Please design the hanger for a 6 litre can of fertiliser concentrate on a travelling beam. Measure back from the beam's rear face and down from its underside; the beam is stainless box tube, 100 mm high.

The can is 210 mm along the beam, 150 mm deep and 250 mm high, and weighs 8.2 kg full, with concentrate at 1.3 kg per litre. Its middle is 160 mm back. It stands in a thin stainless tray, 130 mm deep, whose underside is 400 mm down. The grower lifts the can about 35 mm and slides it out along the beam; a suction hose enters from above. A moving boom with its hoses comes up in front of the can and reaches 43 mm back. Its rear trip wire, 2 mm thick, comes up behind the can, 275 mm back.

Concentrate will drip on it. We build 60 a year.

One bent strip can carry the can and hold it front and back. It is 304, 5 mm thick and 60 mm wide, laser-cut and folded three times with an 8 mm inside radius. Stainless stands the drips and welds directly to beam and tray.

From the beam the strip runs back over the can, down behind it, forward beneath it, and up again in a 45 mm lip. The inside is 162 mm, so a 150 mm can has 6 mm on each side. Both ends along the beam stay open for sliding it out, and about 160 mm above the can is free for lifting and for the hose. The lip's front face is 74 mm back, 31 mm clear of the boom's hoses. The strip's rear face is 246 mm back, 28 mm clear of the trip wire.

The full can weighs 80 N and acts 160 mm from the weld, which makes 13 Nm; the strip and tray add about 4 Nm. On a section modulus of 250 mm³ that is 68 MPa. That leaves room for jolts.

CAD program (build123d, mm):

```python
"""Can cradle. Its y counts back from the beam's middle, 25 mm ahead of the rear face; its z = 0 is the beam's underside."""

from collections import namedtuple
from build123d import *

Section = namedtuple("Section", "w h wall")  # box tube; its corners have a radius of 1.5 walls
PLATE_T = 5
CARRIER_Z = 191
BEAM_Z = CARRIER_Z + 400
BEAM = Section(50, 100, 3)
BEAM_BOTTOM = BEAM_Z - BEAM.h / 2
BEAM_FACE = BEAM.w / 2
CAN_Y = 185
CAN_Z = BEAM_Z - 450
CAN = (210, 150, 250)
CRADLE_W = 60


def outline(corners, holes=(), plane=Plane.XY):
    """A sketch through corners (x, y) or (x, y, radius), less round holes (x, y, d)."""
    if sum(a[0] * b[1] - b[0] * a[1] for a, b in zip(corners, [*corners[1:], corners[0]])) < 0:
        corners = corners[::-1]
    with BuildSketch(plane) as sketch:
        Polygon(*[c[:2] for c in corners], align=None)
        for x, y, r in (c for c in corners if len(c) == 3):
            fillet(sketch.vertices().sort_by_distance((x, y, 0))[0], r)
        for x, y, d in holes:
            with Locations((x, y)):
                Circle(d / 2, mode=Mode.SUBTRACT)
    return sketch.sketch


def beside(path, offset):
    """The corners of a path, moved to its left."""
    ways = [(Vector(b) - Vector(a)).normalized() for a, b in zip(path, path[1:])]
    normals = [Vector(-w.Y, w.X) for w in ways]
    mitres = [(m + n) / (1 + m.dot(n)) for m, n in zip([normals[0], *normals], [*normals, normals[-1]])]
    return [(x + m.X * offset, y + m.Y * offset) for (x, y), m in zip(path, mitres)]


def bent(path, t, r):
    """The corners of a strip of thickness t about a path, with inside bend radius r."""
    lefts = [(Vector(b) - Vector(a)).cross(Vector(c) - Vector(b)).Z > 0 for a, b, c in zip(path, path[1:], path[2:])]
    left, right = beside(path, t / 2), beside(path, -t / 2)
    left[1:-1] = [(*p, r if turn else r + t) for p, turn in zip(left[1:-1], lefts)]
    right[1:-1] = [(*p, r + t if turn else r) for p, turn in zip(right[1:-1], lefts)]
    return right + left[::-1]


CRADLE_PATH = [(BEAM_FACE, BEAM_BOTTOM + 15), (CAN_Y + (CAN[1] + PLATE_T) / 2 + 6, BEAM_BOTTOM + 15), (CAN_Y + (CAN[1] + PLATE_T) / 2 + 6, CAN_Z - PLATE_T / 2),
               (CAN_Y - (CAN[1] + PLATE_T) / 2 - 6, CAN_Z - PLATE_T / 2), (CAN_Y - (CAN[1] + PLATE_T) / 2 - 6, CAN_Z + 45)]
CRADLE_BEND = 8

with BuildPart() as cradle:
    extrude(outline(bent([(y, z - BEAM_BOTTOM) for y, z in CRADLE_PATH], PLATE_T, CRADLE_BEND), plane=Plane.YZ), CRADLE_W / 2, both=True)

result = cradle.part
```
